Sliding jaw of a three-jaw air gripper; 1,500 a year, all interchangeable. Radii hold at a reference position; heights run from the gripper's jaw face into the body.

- Travel: 2.5 mm inward, 5.9 mm outward.
- Guide: coated aluminium T-slot, neck 14.37 wide, head 22.2 wide and 9.97 high above lips at height 6. It ends at about radius 47.
- Drive: a T-hook, 10 wide and 3.5 thick, on a 5.4 web with 0.8 mm root radii. It leans outward going up, 35° to the centre line; its outer face would meet height 0 at radius 13.36.
- Finger: bolts on below the jaw face with M5 screws at radii 23.3 and 39.3, located by 8 mm sleeves, 2.2 deep.
- A fixed cover plate reaches radius 14.4, up to height 0.5.
- An optional inductive switch looks down at radius 39.
- Loads: 396 N outward, 87 mm below the jaw face; 1,550 N straight pull.
- Greased every million cycles.

The finger's force acts about 100 mm from the hook, so the jaw is loaded mainly by tilting: 396 N × 101 mm = 40 N·m. Shoulders 33.5 mm long turn that into 1.2 kN at each end. The jaw is 16MnCr5, milled, case hardened and ground on its open faces.

The head is 9.94 mm high, for 0.03 mm of play, and the neck 14.32 mm wide. Undercuts beside the neck let the grinding wheel run out. A 15° ramp under the inner shoulders and a chamfer at the outer top edge draw grease in where the jaw bears, and four pockets in the flanks store it.

The hook's slot has a ground throat of 5.43 mm and a milled head of 3.62 mm. Its lips have 0.9 mm chamfers to clear the web's radii, and its mouth has lead-ins for assembly.

The inner end is cut back to height 1, to pass over the cover plate. The finger's pad stands 1.5 mm proud. A channel 9 mm wide on top can take a switching cam.

The model, in CadQuery:

```python
"""Base jaw."""

from math import cos, radians, sin, tan
import cadquery as cq

EDGE = 0.3  # broken edges and small lead-ins
ANODISE = 0.03  # the housing's hard coat, 25 to 40 um; half of it grows outward, so a bore or slot closes by this much
NECK_W, LIP_H = 14.4, 6
SLOT_W, SLOT_TOP = 22.2, 16
GUIDE_PLAY, NECK_PLAY = 0.03, 0.05  # in all, in the anodised slot: from lips to roof, and across the neck
SLOPE = 35  # to the centre line
HOOK_W = 10
HOOK_T = 3.5
WEB_W = 5.4
WEB_ROOT = 0.8  # between web and closing face, where the hook is bent at every grip
HOOK_PLAY, HOOK_SIDE_PLAY = 0.06, 0.2  # a side; the head of the jaw's T-slot is milled to size and not ground
WEB_PLAY = 0.015  # a side; web and neck are both ground
PLATE_SEAT = 0.5
JAW_NOSE, JAW_END = 7.3, 44.3
NOSE_LEAD = 0.8  # leads the neck into its slot
JAW_PROUD, PAD_START, JAW_STEP = 1.5, 17.4, PLATE_SEAT + 0.5
JAW_GAP = (GUIDE_PLAY + ANODISE) / 2  # to the bare lips and roof
JAW_NECK_W, JAW_W = NECK_W - NECK_PLAY - ANODISE, SLOT_W - 0.4
JAW_SHOULDER, JAW_TOP = LIP_H + JAW_GAP, SLOT_TOP - JAW_GAP
UNDERCUT_W, UNDERCUT = 1.3, 0.25  # run-out for the grinding wheel
CAM_W, CAM_FLOOR, CAM_END = 9, 10.5, 34  # channel for a switching cam
CAM_SCREW, CAM_SCREW_X, CAM_THREAD_DEPTH = 3, 33, 5  # holds that accessory; with the jaws open a key reaches it through the switch's hole
GREASE_AT, GREASE_D, GREASE_DEPTH = (18, 36), 6, 2  # pockets in the flanks, open to the lips and the roof
JAW_SLOPE_AT, JAW_SLOT_AT = 4.4, 11  # square to the slope: the sloping end, the floor of its T-slot
HOOK_SLOT_NECK, HOOK_SLOT_W, HOOK_SLOT_H = WEB_W + 2 * WEB_PLAY, HOOK_W + 2 * HOOK_SIDE_PLAY, HOOK_T + 2 * HOOK_PLAY
JAW_LIP_AT, LIP_EDGE = JAW_SLOT_AT - HOOK_SLOT_H, WEB_ROOT + 0.1  # the faces that close the jaw; their edges clear the web's roots
ENTRY, ENTRY_DEPTH = 0.6, 1  # lead-in at the T-slot's mouth
ENTRY_START, ENTRY_END = [(across + JAW_STEP * sin(radians(SLOPE))) / cos(radians(SLOPE)) for across in (JAW_LIP_AT, JAW_SLOT_AT)]
RAMP_L, RAMP_ANGLE = 1.2, 15  # lifts the shoulders' inner edges off the lips, and draws the grease under them
RAMP_X = (JAW_SLOPE_AT + JAW_SHOULDER * sin(radians(SLOPE))) / cos(radians(SLOPE)) + RAMP_L
FINGER_HOLES = (23.3, 39.3)
FINGER_SCREW = 5
JAW_THREAD_TOP = 7.6
SLEEVE_D = 8
SLEEVE_SEAT = 2.2
CORE = {2.5: 2.05, 3: 2.5, 5: 4.2, 6: 5, 7: 6, 8: 7}  # tapping drills
RUN_OUT = {2.5: 0.8, 3: 1, 5: 1.3}  # drilled past the thread
POINT = 140  # carbide drills


def sloping():
    """The section of hook and slot: x square to the slope and outward, y across, z up the slope."""
    s, c = sin(radians(SLOPE)), cos(radians(SLOPE))
    return cq.Plane(origin=(0, 0, 0), xDir=(c, 0, -s), normal=(s, 0, c))


def both_sides(half):
    """Corners (x, y) with y < 0, followed by their mirror images."""
    return [*half, *[(x, -y) for x, y in reversed(half)]]


def drilled(d, depth, thread=0, thread_depth=0, mouth=0, pointed=True):
    """The room of a hole that runs down from z = 0, with its thread, countersunk mouth and drill point."""
    top = thread or d
    side = [(mouth / 2, 0), (top / 2, (top - mouth) / 2)] if mouth else [(top / 2, 0)]
    if thread:
        side += [(thread / 2, -thread_depth), (d / 2, -thread_depth)]
    tip = d / 2 / tan(radians(POINT / 2)) if pointed else 0
    return (
        cq.Workplane("XZ")
        .polyline([(0, 0), (0, -depth - tip), (d / 2, -depth), *reversed(side)])
        .close()
        .revolve(360, (0, 0, 0), (0, 1, 0))
    )


def tapped(thread, depth, mouth=0):
    return drilled(CORE[thread], depth + RUN_OUT[thread], thread, depth, mouth)


def from_below(hole, x, z):
    return hole.rotate((0, 0, 0), (1, 0, 0), 180).translate((x, 0, z))


neck, head = JAW_NECK_W / 2, JAW_W / 2
half = [(neck, -JAW_PROUD), (neck, JAW_SHOULDER - UNDERCUT_W), (neck - UNDERCUT, JAW_SHOULDER - UNDERCUT_W),
        (neck - UNDERCUT, JAW_SHOULDER), (head - EDGE, JAW_SHOULDER), (head, JAW_SHOULDER + EDGE),
        (head, JAW_TOP - EDGE), (head - EDGE, JAW_TOP)]
jaw = (
    cq.Workplane("YZ", origin=(JAW_NOSE, 0, 0))
    .polyline(half + [(-y, z) for y, z in reversed(half)])
    .close()
    .extrude(JAW_END - JAW_NOSE)
)

# The ends that bear when the jaw tilts: a chamfer at the top, and a ramp under each shoulder
jaw = jaw.cut(cq.Workplane("XZ").center(JAW_END, JAW_TOP).polygon(4, 2 * EDGE).extrude(head, both=True))
for start in (-head, neck):
    jaw = jaw.cut(
        cq.Workplane("XZ")
        .workplane(offset=start)
        .polyline([(JAW_NOSE, JAW_SHOULDER), (RAMP_X, JAW_SHOULDER),
                   (JAW_NOSE, JAW_SHOULDER + (RAMP_X - JAW_NOSE) * tan(radians(RAMP_ANGLE)))])
        .close()
        .extrude(head - neck)
    )
jaw = jaw.cut(
    cq.Workplane("XY", origin=(0, 0, JAW_SHOULDER))
    .pushPoints([(x, side * (head - GREASE_DEPTH + GREASE_D / 2)) for x in GREASE_AT for side in (-1, 1)])
    .circle(GREASE_D / 2)
    .extrude(JAW_TOP - JAW_SHOULDER)
)

# The inner end passes above the centre plate
jaw = jaw.cut(
    cq.Workplane("XY", origin=(0, 0, JAW_STEP))
    .rect(2 * PAD_START, JAW_W)
    .extrude(-JAW_STEP - JAW_PROUD)
)
jaw = jaw.cut(
    cq.Workplane("XY")
    .pushPoints([(JAW_NOSE, neck), (JAW_NOSE, -neck)])
    .polygon(4, 2 * NOSE_LEAD)
    .extrude(JAW_SHOULDER)
)

# Sloping end, with the T-slot for the hook
throat, wide = HOOK_SLOT_NECK / 2, HOOK_SLOT_W / 2
jaw = jaw.cut(
    cq.Workplane(sloping())
    .center(JAW_SLOPE_AT - JAW_TOP / 2, 0)
    .rect(JAW_TOP, 2 * JAW_W)
    .extrude(JAW_END)
)
jaw = jaw.cut(
    cq.Workplane(sloping())
    .polyline(both_sides([(0, -throat), (JAW_LIP_AT - LIP_EDGE, -throat), (JAW_LIP_AT, -throat - LIP_EDGE),
                          (JAW_LIP_AT, -wide), (JAW_SLOT_AT, -wide)]))
    .close()
    .extrude(JAW_END)
)

# Lead-ins at its mouth, for the web and for the hook
for start, end, width in ((0, ENTRY_START + 2 * ENTRY_DEPTH, HOOK_SLOT_NECK), (ENTRY_START + ENTRY, ENTRY_END + ENTRY, HOOK_SLOT_W)):
    mouth = cq.Sketch().rect(end - start, width + 2 * ENTRY).vertices().fillet(ENTRY_DEPTH + 0.1).reset()
    jaw = jaw.cut(
        cq.Workplane("XY", origin=((start + end) / 2, 0, JAW_STEP))
        .placeSketch(mouth)
        .extrude(ENTRY_DEPTH, taper=45)
    )

# Channel and thread for the switching cam
jaw = jaw.cut(
    cq.Workplane("XY", origin=(JAW_END, 0, CAM_FLOOR))
    .slot2D(2 * (JAW_END - CAM_END) + CAM_W, CAM_W)
    .extrude(JAW_TOP - CAM_FLOOR)
)
jaw = jaw.cut(tapped(CAM_SCREW, CAM_THREAD_DEPTH).translate((CAM_SCREW_X, 0, CAM_FLOOR)))

# Sleeve seats and threads for the finger; the outer one runs out into the channel
inner, outer = FINGER_HOLES
for x in FINGER_HOLES:
    seat = drilled(SLEEVE_D, SLEEVE_SEAT, mouth=SLEEVE_D + 2 * EDGE, pointed=False)
    jaw = jaw.cut(from_below(seat, x, -JAW_PROUD))
jaw = jaw.cut(from_below(tapped(FINGER_SCREW, JAW_PROUD + JAW_THREAD_TOP), inner, -JAW_PROUD))
jaw = jaw.cut(
    cq.Workplane("XY", origin=(outer, 0, -JAW_PROUD))
    .circle(FINGER_SCREW / 2)
    .extrude(JAW_PROUD + JAW_TOP)
)

result = jaw
```
